Seals the cable where it enters the handle of an outdoor charging plug, IP44, -30 to +50 °C.
- Datum: centre of the handle's end face, looking inward along the cable.
- Hole in the 4 mm end wall: 28 mm at the outer face, its centre 1.3 mm high, narrowing to 26 mm at the inner face, on centre.
- Just inside, the handle's two halves close round it, about 39 mm apart side to side and 40 mm top to bottom. Two stops stand 7.15 mm from the datum.
- Cables of 10 to 21 mm, any of which lies on a fixed floor 12 mm below centre. The installer has a knife and no spare parts.
- Free length inside: about 24 mm.
- Pushed into place by hand; 30,000 a year.

One piece of rubber has to seal an 11 mm spread of cables, and a single lip will not stretch that far. I give it a stepped sleeve with bores of 18, 15, 12 and 9 mm. Each step seals a cable 1 to 4 mm thicker than itself, and the installer cuts off the smaller ones. Each is 3.5 mm long, for an easy cut, with a 1.2 mm wall that stretches.

The steps sit off centre, each only 0.5 mm higher than the last, so that a thin cable still lies near the floor.

The plug in the end wall is 0.6 mm larger than its hole, and the hole's flare holds it in. A 3 mm flange inside stands 0.6 mm into the handle's walls all round and seals both halves.

EPDM stands weather and cold. It is compression moulded, parted at the flange's front face so that flash stays off the sealing surfaces.

The part in CadQuery (millimetres):

```python
"""Grommet. Its origin is the middle of the tail's end face."""

import math
import cadquery as cq

DRAFT = 1
HEAD_AT = 36.5
WIDTH = [(HEAD_AT, 72.5), (53, 72.5), (66, 69.5), (78, 57), (90, 45.5), (100, 44), (116, 43), (150, 39), (170, 42), (186, 46), (206, 47)]
BELLY = [(HEAD_AT, 36), (54, 36), (66, 34), (77, 28), (87, 24), (101, 28.5), (114, 33), (132, 36.5), (157, 43), (162, 45.5), (172, 55.5), (184, 61), (206, 70)]
SEAM = [(HEAD_AT, 0), (60, 0), (87, 2.5), (122, 11.5), (160, 25), (188, 38), (206, 48)]
BACK = [(HEAD_AT, -32), (48, -32), (87, -23), (122, -13), (160, -1), (188, 11.5), (206, 20.5)]
BELLY_FULL = [(HEAD_AT, 2), (70, 2), (100, 2.4), (140, 2.5), (165, 3), (206, 3)]  # 2 is an ellipse, more is squarer
BACK_FULL = [(HEAD_AT, 2.4), (100, 2.4), (155, 4), (165, 4), (206, 3)]
UPPER, LOWER = 1, -1
WALL = 3
SEAM_DRAFT = 1.5
SECTIONS = 35
TAIL_AT = 187.5
TAIL_ANGLE = 28
CABLE_HOLE_D = 26
CABLE_MOUTH_D = 28
END_WALL = 4  # the lower shell carries all of it, and the upper butts on it
GROMMET_BORE, GROMMET_SUNK = 24, 0.5
GROMMET_T, GROMMET_SQUEEZE, FLANGE_SQUEEZE = 3, 0.3, 0.6  # its flange seals on both shells all round
STEP_BORES, STEP_L, STEP_T, STEP_RISE = (18, 15, 12, 9), 3.5, 1.2, 0.5


def along(curve, at):
    """The size at a depth, on a smooth curve that never overshoots its points."""
    rates = [(b[1] - a[1]) / (b[0] - a[0]) for a, b in zip(curve, curve[1:])]
    slopes = [rates[0], *(2 * p * q / (p + q) if p * q > 0 else 0 for p, q in zip(rates, rates[1:])), rates[-1]]
    k = sum(point[0] <= at for point in curve[1:-1])
    (start, a), (end, b) = curve[k:k + 2]
    t = (at - start) / (end - start)
    return a + (b - a) * t * t * (3 - 2 * t) + (end - start) * t * (1 - t) * ((1 - t) * slopes[k] - t * slopes[k + 1])


def slope(curve, at):
    return (along(curve, at + 2) - along(curve, at - 2)) / 4


def seam_y(at):
    return -along(SEAM, at)


def half_width(at, inset):
    return along(WIDTH, at) / 2 - inset * math.hypot(1, slope(WIDTH, at) / 2)


def stations(first, last):
    return [first + (last - first) * k / SECTIONS for k in range(SECTIONS + 1)]


TAIL = cq.Plane(
    origin=(0, seam_y(TAIL_AT), -TAIL_AT),
    xDir=(1, 0, 0),
    normal=(0, math.sin(math.radians(TAIL_ANGLE)), math.cos(math.radians(TAIL_ANGLE))),
)
FLANGE_PLANE = cq.Plane(TAIL.origin + TAIL.zDir * (END_WALL + GROMMET_T / 2), TAIL.xDir, TAIL.zDir)


def arch(at, side, inset=0):
    """Half the handle's outline at a depth."""
    crest, full = (BACK, BACK_FULL) if side == UPPER else (BELLY, BELLY_FULL)
    half, foot, power = half_width(at, inset), seam_y(at), along(full, at)
    high = -along(crest, at) - side * inset * math.hypot(1, slope(crest, at)) - foot
    lean = math.tan(math.radians(SEAM_DRAFT)) * abs(high)
    points = []
    for k in range(13):
        c, s = math.cos(k * math.pi / 12), abs(math.sin(k * math.pi / 12))
        r = (abs(c) ** power + s ** power) ** (-1 / power)
        points.append(cq.Vector((half - lean * r * s * (1 - r * s)) * r * c, foot + high * r * s, -at))
    ways = [cq.Vector(-lean, way * high, 0).normalized() * (points[1] - points[0]).Length for way in (1, -1)]
    return cq.Edge.makeSpline(points, tangents=ways, parameters=[float(k) for k in range(13)], scale=False)


def half_body(side, inset=0):
    """One solid half of the handle, or of the room inside it."""
    arches = [arch(at, side, inset) for at in stations(HEAD_AT, WIDTH[-1][0])]
    return cq.Solid.makeLoft(
        [cq.Wire.assembleEdges([a, cq.Edge.makeLine(a.endPoint(), a.startPoint())]) for a in arches]
    )


def cable_hole(over=0):
    """The hole in the end wall, in the tail's frame. It flares outward, most at its top, to hold the grommet and free the mould's slide"""
    rise = END_WALL * math.tan(math.radians(TAIL_ANGLE + 2 * DRAFT)) - (CABLE_MOUTH_D - CABLE_HOLE_D) / 2
    return cq.Solid.makeLoft([
        cq.Wire.makeCircle(d / 2 + over, cq.Vector(*at), cq.Vector(0, 0, 1))
        for d, at in ((CABLE_MOUTH_D, (0, rise, 0)), (CABLE_HOLE_D, (0, 0, END_WALL)))
    ])


def grommet_step(k, wall=0):
    """A step of the grommet's sleeve, or of its bore. The steps lie off centre, close to the cable's floor."""
    y, end = (STEP_BORES[k] - GROMMET_BORE) / 2 + (k + 1) * STEP_RISE, GROMMET_T + (k + 1) * STEP_L
    shoulder = STEP_T - wall if k + 1 < len(STEP_BORES) else 0
    return cq.Workplane("XY", origin=(0, y, END_WALL)).circle(STEP_BORES[k] / 2 + wall).extrude(end - shoulder)


def flange_rim(side):
    """The flange's outer edge on one shell."""
    cut_face = cq.Face.makePlane(200, 200, FLANGE_PLANE.origin, FLANGE_PLANE.zDir)
    section = cut_face.intersect(half_body(side, WALL - FLANGE_SQUEEZE))
    return max(section.Edges(), key=lambda edge: edge.Length())


rims = [flange_rim(side) for side in (UPPER, LOWER)]
rim = [FLANGE_PLANE.toLocalCoords(edge.positionAt((k + 0.5) / 12)) for edge in rims for k in range(12)]

result = (
    cq.Workplane("XY", origin=(0, 0, END_WALL))
    .spline(sorted(((v.x, v.y) for v in rim), key=lambda v: math.atan2(v[1], v[0])), periodic=True, makeWire=True)
    .extrude(GROMMET_T)
    .union(cq.Workplane(obj=cable_hole(GROMMET_SQUEEZE)))
    .cut(cq.Workplane("XY").box(100, 100, 2 * GROMMET_SUNK))
)
for k in range(len(STEP_BORES)):
    result = result.union(grommet_step(k, STEP_T))
for k in range(len(STEP_BORES)):
    result = result.cut(grommet_step(k))
result = result.cut(cq.Workplane("XY").circle(GROMMET_BORE / 2).extrude(END_WALL + GROMMET_T - STEP_T))
```
